- Removable rear wall of a laser cabinet; it carries the connections and lets out the chiller's hot air.
- Datum: middle of its lower edge, seen from the front; z up.
- Opening: 546 mm between the side walls. The lid's skirt hangs at z 1,029. Frame, walls and lid are welded and coated, and may be a millimetre out.
- M4 rivet nuts in the posts at x ±258, z 45, 495 and 945.
- The condenser's shroud meets it from x −210 to 210 and z 6 to 446.
- At z 855: two M40 sockets at x −150 and −70, a 12.7 mm video socket at 20, an M14 gas union at 100.
- M16 socket at (−70, 925). Main switch at (−150, 965): 10 mm shaft, M4 on a 48 mm square.
- M50 hose gland at (0, 615).
- M5 earth stud, welded to the inside at (200, 485), for the strap to the frame: the sheet carries the 380 V inlet and the main switch.
- 200 a year.

One flat sheet does all of it: 2 mm DC01, laser cut with every opening in the same run, then powder coated. The earth stud is welded on before coating and masked, so that the strap meets bare metal; the model leaves it out. There are no folds, because six screws into the posts keep it flat.

It measures 543 × 1,027.5 mm. That leaves 1.5 mm at each side and under the lid's skirt, enough for weld shrinkage and coating on the frame.

The air outlet lies wholly inside the shroud, so hot air can't turn back into the cabinet. It has 26 rows of four slots, 95 × 8 mm, with 7 to 8 mm of sheet between them. The open area is 104 × 746 = 77,600 mm², or 42% of the shroud. Slots of 8 mm also keep fingers out of the fan.

Apart from the six for the posts' screws, the round holes are 0.3 to 0.5 mm larger than their threads, to leave room for the coating. The switch's shaft gets 2 mm, because it turns.

The six holes for the posts' screws are 6.5 mm, because the posts may be 1 mm out. They let an M4 screw shift 1.25 mm each way; the usual 4.5 mm would allow 0.25 mm, and some screws would miss their rivet nuts by up to 0.75 mm. A 12 mm washer goes under each head, as the 7.6 mm head alone would bear on a rim of only 0.55 mm.

The model, in build123d:

```python
"""Cabinet back. The origin is on the ground, under the middle of the cabinet's front; y runs to the back. The sheet's lower edge lies at z 105 and its outside at y 1135, so the brief's z is 105 less than the z here."""

import math
from typing import NamedTuple
from build123d import *

CENTRE = [(0, 0)]
PITCH = {3: 0.5, 4: 0.7, 5: 0.8, 6: 1, 8: 1.25, 10: 1.5, 12: 1.75, 16: 2, 20: 2.5}
CLEARANCE = {3: 3.4, 4: 4.5, 5: 5.5, 6: 6.6, 8: 9, 10: 11, 12: 13.5, 16: 18}
COUNTERBORE = {3: 6.5, 4: 8, 5: 10, 6: 11, 8: 15, 10: 18, 12: 20, 16: 26}
DRILL_POINT = 0.5 / math.tan(math.radians(70))


class Bore(NamedTuple):
    """A round cut along an axis from its mouth to its floor. how: mill, fit, drill, tap or chamfer; cored: the hole that is there already; lead: its chamfer."""

    axis: str
    mouth: float
    floor: float
    d: float
    spots: list = CENTRE
    how: str = "mill"
    cored: float = 0
    lead: float = 0
    pitch: float = 0


class Pocket(NamedTuple):
    """A flat-bottomed cut inside the outline round some circles (u, v, radius). lead: its chamfer."""

    axis: str
    mouth: float
    floor: float
    circles: list
    lead: float = 0


class Screws(NamedTuple):
    """Like screws along an axis: the heads bear at head, and the thread begins at face. sunk: the counterbore's depth; through: the thickness of a plate that is tapped through; washer: its d and thickness."""

    axis: str
    head: float
    face: float
    spots: list
    size: int
    length: int
    sunk: float = 0
    through: float = 0
    kind: str = "ISO4762"
    washer: tuple = (0, 0)

    @property
    def out(self):
        return math.copysign(1, self.head - self.face)

    @property
    def seat(self):
        return self.head - self.out * self.washer[1]

    @property
    def depth(self):
        pitch = PITCH[self.size]
        return self.through + 2 * pitch if self.through else math.ceil(self.length - abs(self.head - self.face) + 1.5 * pitch)


def at(axis, level, spot=(0, 0)):
    """The point at that level along an axis. A spot is (y, z) across X, (x, z) across Y and (x, y) across Z."""
    u, v = spot[:2]
    return Vector({"X": (level, u, v), "Y": (u, level, v), "Z": (u, v, level)}[axis])


def facing(axis, level, spot=(0, 0), way=1):
    """The place there whose z runs along the axis, or against it."""
    return Plane(at(axis, level, spot), x_dir=at(axis, 0, (1, 0)), z_dir=at(axis, way)).location


def polar(radius, angle, centre=(0, 0)):
    return (centre[0] + radius * math.cos(math.radians(angle)), centre[1] + radius * math.sin(math.radians(angle)))


def corners(width, height=None, centre=(0, 0)):
    return [(centre[0] + i * width / 2, centre[1] + j * (height or width) / 2) for i, j in ((-1, -1), (1, -1), (1, 1), (-1, 1))]


def grid(us, vs):
    return [(u, v) for u in us for v in vs]


def inset(circles, by):
    return [(u, v, r - by) for u, v, r in circles]


def belt(circles):
    """Each of these circles, listed anticlockwise, with the angles at which a belt round them meets and leaves it."""
    normals = [math.degrees(math.atan2(b[1] - a[1], b[0] - a[0]) - math.acos((a[2] - b[2]) / math.dist(a[:2], b[:2]))) for a, b in zip(circles, circles[1:] + circles[:1])]
    return [(circle, normals[k - 1], normals[k - 1] + (normals[k] - normals[k - 1]) % 360) for k, circle in enumerate(circles)]


def outline(circles, axis="Z", level=0):
    """The wire that such a belt makes."""
    if len(circles) == 1:
        return Wire.make_circle(circles[0][2], Plane(facing(axis, level, circles[0])))
    arcs = [[at(axis, level, polar(c[2], angle, c)) for angle in (start, (start + end) / 2, end)] for c, start, end in belt(circles)]
    return Wire([edge for arc, after in zip(arcs, arcs[1:] + arcs[:1]) for edge in (Edge.make_three_point_arc(*arc), Edge.make_line(arc[2], after[0]))])


def slab(points, axis, start, end, mode=Mode.ADD):
    extrude(Face(Wire.make_polygon([at(axis, start, p) for p in points])), end - start, dir=at(axis, 1), mode=mode)


def block(x, y, z, mode=Mode.ADD):
    slab([(x[0], y[0]), (x[1], y[0]), (x[1], y[1]), (x[0], y[1])], "Z", *z, mode)


def discs(d, axis, start, end, spots=CENTRE, mode=Mode.ADD):
    add([Solid.make_cylinder(d / 2, abs(end - start), Plane(facing(axis, min(start, end), s))) for s in spots], mode=mode)


def spun(profile, axis="Z", spot=(0, 0)):
    wire = Wire.make_polygon([at(axis, level, (spot[0] + r, spot[1])) for r, level in profile])
    return Solid.revolve(Face(wire), 360, Axis(at(axis, 0, spot), at(axis, 1)))


def cleared(*sets):
    sunk = [Bore(s.axis, s.seat + s.out * s.sunk, s.seat, max(COUNTERBORE[s.size], s.washer[0] + 1), s.spots) for s in sets if s.sunk]
    return sunk + [Bore(s.axis, s.seat, s.face - s.out * 0.5, CLEARANCE[s.size], s.spots, "drill") for s in sets]


def cut(features, place=Location()):
    """Takes bores and pockets, drawn at that place, out of the part that is being built, one after the other."""
    for f in features:
        if isinstance(f, Pocket):
            tools = [Solid.extrude(Face(outline(f.circles, f.axis, f.floor)), at(f.axis, f.mouth - f.floor))]
            if f.lead:
                tools.append(Solid.make_loft([outline(inset(f.circles, -f.lead), f.axis, f.mouth), outline(f.circles, f.axis, f.mouth - math.copysign(f.lead, f.mouth - f.floor))], True))
        else:
            r, way = f.d / 2, math.copysign(1, f.mouth - f.floor)
            mouth = [(r, f.mouth - way * f.lead), (r + f.lead, f.mouth)] if f.lead else [(r, f.mouth)]
            tools = [spun([(0, f.floor - way * f.d * DRILL_POINT * (f.how == "drill")), (r, f.floor), *mouth, (0, f.mouth)], f.axis, spot) for spot in f.spots]
        add([tool.moved(place) for tool in tools], mode=Mode.SUBTRACT)


SOCKET_D = 40
CAB_W = 550
CAB_D = 1135
CAB_Z = (105, 1162)
SHEET = 2
CAB_IN = CAB_W / 2 - SHEET
POST_TUBE = 30
POST_X = CAB_IN - POST_TUBE / 2
PANEL_GAP = 1.5
BACK_WASHER, BACK_HOLE_D = (12, 1), 6.5  # the welded posts may be 1 mm out
BACK_SCREWS = Screws("Y", CAB_D + BACK_WASHER[1], CAB_D - SHEET, grid((-POST_X, POST_X), (150, 600, 1050)), 4, 10, kind="ISO7380", washer=BACK_WASHER)
MAINS_INLET, CONTROL_SOCKET, GAS_INLET, UNION_THREAD = (-150, 960), (-70, 960), (100, 960), 14
VIDEO_SOCKET, BNC_THREAD = (20, 960), (12.7, 25.4 / 28)  # BNC, 1/2-28, for the user's monitor
GUARD_SOCKET, GUARD_THREAD = (-70, 1030), 16  # for the switch and the reset button of the user's guard
MAIN_SWITCH = (-150, 1070)
SWITCH_PLATE = (66, 6)
SWITCH_SHAFT = 10
SWITCH_SCREWS = Screws("Y", CAB_D + SWITCH_PLATE[1], CAB_D - SHEET, corners(48, centre=MAIN_SWITCH), 4, 16, kind="ISO7380")
CONDUIT_EXIT = (0, 720)
LID_SKIRT = 30
LID_Z = (CAB_Z[1] + SHEET - LID_SKIRT, CAB_Z[1] + SHEET)


def slots(spots, length, width, plane):
    with BuildSketch(plane) as field:
        for size in sorted(set(length)):
            with Locations(*(spot for spot, own in zip(spots, length) if own == size)):
                SlotOverall(size, width)
    extrude(field.sketch, 2 * SHEET, both=True, mode=Mode.SUBTRACT)


with BuildPart() as piece:
    block((PANEL_GAP - CAB_IN, CAB_IN - PANEL_GAP), (CAB_D - SHEET, CAB_D), (CAB_Z[0], LID_Z[0] - PANEL_GAP))
    outlet = grid((-153, -51, 51, 153), range(134, 550, 16))
    slots(outlet, [95] * len(outlet), 8, Plane.XZ.offset(-CAB_D))
    discs(SOCKET_D + 0.5, "Y", CAB_D - SHEET, CAB_D, [MAINS_INLET, CONTROL_SOCKET], Mode.SUBTRACT)
    discs(UNION_THREAD + 0.5, "Y", CAB_D - SHEET, CAB_D, [GAS_INLET], Mode.SUBTRACT)
    discs(BNC_THREAD[0] + 0.3, "Y", CAB_D - SHEET, CAB_D, [VIDEO_SOCKET], Mode.SUBTRACT)
    discs(50.5, "Y", CAB_D - SHEET, CAB_D, [CONDUIT_EXIT], Mode.SUBTRACT)
    discs(GUARD_THREAD + 0.5, "Y", CAB_D - SHEET, CAB_D, [GUARD_SOCKET], Mode.SUBTRACT)
    discs(SWITCH_SHAFT + 2, "Y", CAB_D - SHEET, CAB_D, [MAIN_SWITCH], Mode.SUBTRACT)
    discs(BACK_HOLE_D, "Y", CAB_D - SHEET, CAB_D, BACK_SCREWS.spots, Mode.SUBTRACT)
    cut(cleared(SWITCH_SCREWS))

result = piece.part
```
